A depth camera looks forward out of the waist of a mobile robot, and this part hangs it from the plate above. Measure forward from the tower's axis and down from the plate's underside.

The plate has two M4 threads, 141 mm forward and 30 mm to each side. The camera is 110 wide, 28 high and 25 mm deep, and weighs 110 g. Its back face must stand 127 mm forward. Two M4 threads in that face, 8 mm deep, lie 30 mm to each side and 23 mm down. Behind it a tank's front wall stands at 120 mm, from 5 mm down. The camera has to keep its aim when the robot bumps over door sills. We build 1,500 robots a year, one camera in each.

Only 7 mm separates camera and tank, so whatever stands there must be thin. A 2 mm sheet of aluminium 5052 with M4 button heads, 2.2 mm high, behind it leaves 2.8 mm to the tank. It is laser-cut and bent once, which needs no tool of its own.

The foot turns forward, over the camera, because the plate's threads lie there. Its screws go in from below before the camera is fitted. Their heads end 4.8 mm above the camera, so they don't touch it afterwards. The bracket is 84 mm wide, which leaves 12 mm of metal from each hole's centre to the side edge. The upright leaf ends 12 mm below the camera's threads. With 110 g on a leaf 35 mm high the load is slight; width and a short drop keep the aim. The holes are 4.5 mm, so the camera can be squared up before tightening.

The model, in CadQuery:

```python
"""Camera bracket. Forward is -y, from the tower's axis; z counts up from the ground, and the plate's underside lies at z = 478."""

import cadquery as cq

SIDES = (1, -1)
WAIST_Z = 478
EYE_Z = 455  # middle of the depth camera, and its threads
CAMERA_Y = -127
CAMERA_SCREW_X = 30
BRACKET_T, BRACKET_W, BRACKET_FOOT, BRACKET_SCREW_Y = 2, 84, 23, -141
CLEAR = {3: 3.4, 4: 4.5, 5: 5.5, 6: 6.6, 8: 9, 10: 11}

BRACKET_HOLES = [(s * CAMERA_SCREW_X, BRACKET_SCREW_Y) for s in SIDES]
BRACKET_LINE = [
    (CAMERA_Y + BRACKET_T, EYE_Z - 12),
    (CAMERA_Y + BRACKET_T, WAIST_Z),
    (CAMERA_Y + BRACKET_T - BRACKET_FOOT, WAIST_Z),
    (CAMERA_Y + BRACKET_T - BRACKET_FOOT, WAIST_Z - BRACKET_T),
    (CAMERA_Y, WAIST_Z - BRACKET_T),
    (CAMERA_Y, EYE_Z - 12),
]

bracket = (
    cq.Workplane("YZ")
    .polyline(BRACKET_LINE)
    .close()
    .extrude(BRACKET_W / 2, both=True)
    .edges("|X and >Y and >Z")
    .fillet(2 * BRACKET_T)
    .edges(cq.selectors.NearestToPointSelector((0, CAMERA_Y, WAIST_Z - BRACKET_T)))
    .fillet(BRACKET_T)
)
bracket = (
    bracket.faces(">Z")
    .workplane(origin=(0, 0, WAIST_Z))
    .pushPoints(BRACKET_HOLES)
    .hole(CLEAR[4])
)
bracket = (
    bracket.faces(">Y")
    .workplane(origin=(0, CAMERA_Y, EYE_Z))
    .pushPoints([(s * CAMERA_SCREW_X, 0) for s in SIDES])
    .hole(CLEAR[4])
)

result = bracket
```
